Tennis balls in a hopper jam into arches above the slow rotor that feeds them out. A finger on the rotor has to break those arches.
- Socket on the rotor's axis: 16.1 x 19.1 mm at the mouth, narrowing to 15.3 x 18.3 at its seat, 47.8 mm down.
- A fixed wire passes up to 4.5 mm above the mouth and ends 14 mm from the axis.
- Up to 340 mm of balls lie above; the nearest wall is 100 mm from the axis.
- Rotor: up to 14 rpm and 10 N m. The finger must give way to a trapped ball or a hand.
- It comes out by hand, without tools, before the hopper is folded.
- 4,000 a year.

The finger has to push balls but yield to a hand, so I mould it in hard polyurethane, 55 Shore D.

A straight peg on the axis would only spin in place. This one rises upright for 56 mm, then leans 35° for another 122. Its tip circles 70 mm off the axis and about 110 above the rotor, where it sweeps through the heap. The upright part carries it past the wire with about 2 mm to spare before it leans.

The foot, 15 x 18 mm, is a loose plug: the socket turns it by its flat sides, and a pull frees it. 

Solid, the shank would sink and cool slowly. Hollows from both sides leave an I-section, with a 4.4 mm web and edges of about 3.8. The finger tapers to 11 mm at a rounded tip, so the bend spreads along it instead of gathering at the knee, and it doesn't cut the balls' felt.

CAD program (CadQuery, mm):

```python
"""Stirrer. z = 0 is the underside of its foot, on the socket's seat, 47.8 mm below the mouth; the finger leans toward +x."""

from math import cos, radians, sin, tan
import cadquery as cq

DRAFT = 1
STIRRER, STIRRER_TIP, STIRRER_KNEE, STIRRER_L, STIRRER_LEAN = (15, 18), 11, 56, 122, 35


def polar(r, angle):
    return r * cos(radians(angle)), r * sin(radians(angle))


def both_sides(half):
    """An outline that is symmetric about x = 0, from its right half."""
    return half + [(-x, y) for x, y in reversed(half)]


def shape_of(points, r):
    """A sketch of an outline; r rounds each corner by its own radius."""
    sketch = cq.Sketch().polygon(points + points[:1])
    for corner, radius in zip(points, r):
        sketch = sketch.reset().vertices(cq.selectors.NearestToPointSelector((*corner, 0))).fillet(radius)
    return sketch.reset()


def stirrer_outline(inset):
    """The stirrer from its side: an upright shank, and a leaning finger that tapers."""
    root, tip, (u, v) = STIRRER[0] / 2 - inset, STIRRER_TIP / 2 - 0.8 * inset, polar(1, 90 - STIRRER_LEAN)
    x, z, mitre = (STIRRER_L - inset) * u, STIRRER_KNEE + (STIRRER_L - inset) * v, root * tan(radians(STIRRER_LEAN / 2))
    corners = [(-root, inset), (root, inset), (root, STIRRER_KNEE - mitre), (x + tip * v, z - tip * u), (x - tip * v, z + tip * u), (-root, STIRRER_KNEE + mitre)]
    return shape_of(corners, [1.5, 1.5, 15, 0.9 * tip, 0.9 * tip, 15 + 2 * root])


half, top = STIRRER[1] / 2, STIRRER_KNEE + STIRRER_L
front = (
    cq.Workplane("YZ", origin=(-20, 0, 0))
    .polyline(both_sides([(half, 0), (half, STIRRER_KNEE + 20), (STIRRER_TIP / 2 - 1, top)]))
    .close()
    .extrude(120)
)
pocket = (
    cq.Workplane("XZ", origin=(0, half, 0))
    .placeSketch(stirrer_outline(3.8))
    .extrude(half - 2.2, taper=DRAFT)
)

result = (
    cq.Workplane("XZ")
    .placeSketch(stirrer_outline(0))
    .extrude(half, taper=0.6)
    .mirror("XZ", union=True)
    .intersect(front)
    .cut(pocket)
    .cut(pocket.mirror("XZ"))
)
```
